A gear case on a robot arm runs in oil and needs a seal between case and cover; 1,500 a year.

Coordinates are in the joint plane. The joint's outer edge is a belt round three circles: radius 178 mm at (0, 200), 68 mm at (277, 132) and 68 mm at (277, 232). The cover's rim is 21 mm wide, the case's 22 mm.

Fourteen M8 screws stand at equal steps on a line 10 mm inside the edge. The first is at the middle of the large arc, and counting runs anticlockwise. Two 8 mm dowels stand on a line 12 mm inside the edge, midway between screws 1 and 2 and between screws 8 and 9.

The cover also carries shaft bearings, so the tightened joint must be thin: the faces end up 0.4 mm apart.

With 0.4 mm between the faces, a 0.5 mm sheet is squeezed by 20 %. I choose NBR because it stands gear oil, and die cut it, since the part is flat and of one thickness.

The outer edge follows the case, and the band is 21 mm wide to match the narrower rim, so no rubber hangs into the gears. The screws are about 98 mm apart round the joint.

Screw holes are 9 mm, which leaves 5.5 mm of rubber outside each and 6.5 mm inside. Dowel holes are 8.5 mm, so the dowels place the cover without dragging the sheet, yet still hold it in position while the cover goes on.

The model, in FreeCAD:

```python
"""Gear gasket."""

import math
import FreeCAD as App
import Part
from FreeCAD import Vector


def polar(radius, angle, centre=(0, 0)):
    a = math.radians(angle)
    return Vector(centre[0] + radius * math.cos(a), centre[1] + radius * math.sin(a), 0)


def grown(outline, more):
    return [(u, v, r + more) for u, v, r in outline]


def arcs(outline, inset=0):
    """For each circle of an outline: its centre, its radius, and the angle where the belt meets it and how far it wraps."""
    normals = [math.degrees(math.atan2(b[1] - a[1], b[0] - a[0]) - math.acos((a[2] - b[2]) / math.dist(a[:2], b[:2])))
               for a, b in zip(outline, outline[1:] + outline[:1])]
    return [(c[:2], c[2] - inset, meets, (leaves - meets) % 360)
            for c, meets, leaves in zip(outline, normals[-1:] + normals, normals)]


def belt(outline, inset=0):
    runs = [[polar(r, start + wrap * f, centre) for f in (0, 0.5, 1)] for centre, r, start, wrap in arcs(outline, inset)]
    edges = []
    for run, following in zip(runs, runs[1:] + runs[:1]):
        edges.append(Part.Arc(*run).toShape())
        edges.append(Part.LineSegment(run[2], following[0]).toShape())
    return edges


def along_rim(outline, inset, count, shift=0.0):
    """Points at even steps along an outline, counted from the middle of its first arc."""
    edges = belt(outline, inset)
    length = sum(e.Length for e in edges)
    first = edges[0].Length / 2
    points = []
    for k in range(count):
        distance = (first + (k + shift) / count * length) % length
        for edge in edges:
            if distance <= edge.Length:
                points.append(edge.valueAt(edge.getParameterByLength(distance)))
                break
            distance -= edge.Length
    return points


ELBOW_RISE = 200
TUBE_AXIS = (0, ELBOW_RISE)
CLEAR = {3: 3.4, 4: 4.5, 5: 5.5, 6: 6.6, 8: 9, 10: 11, 12: 13.5, 16: 17.5, 24: 26}
DOWEL = 8
CASE_GASKET_T = 0.5
GEAR_CASE = [(*TUBE_AXIS, 178), (277, 132, 68), (277, 232, 68)]
CASE_RIM = 22
CASE_SCREWS, CASE_DOWELS = along_rim(GEAR_CASE, 10, 14), along_rim(GEAR_CASE, 12, 2, 1 / 14)


def prism(outline, height, base=0):
    face = Part.Face(Part.Wire(belt(outline)))
    face.translate(Vector(0, 0, base))
    return face.extrude(Vector(0, 0, height))


def make_gasket(thickness, outline, holes, windows=()):
    cuts = [prism(window, thickness + 2, -1) for window in windows]
    for points, d in holes:
        cuts += [Part.makeCylinder(d / 2, thickness + 2, p - Vector(0, 0, 1)) for p in points]
    gasket = prism(outline, thickness)
    for tool in cuts:
        gasket = gasket.cut(tool)
    return gasket


GEAR_GASKET = (CASE_GASKET_T, GEAR_CASE, [(CASE_SCREWS, CLEAR[8]), (CASE_DOWELS, DOWEL + 0.5)], [grown(GEAR_CASE, 1 - CASE_RIM)])

result = make_gasket(*GEAR_GASKET)
Part.show(result)
```
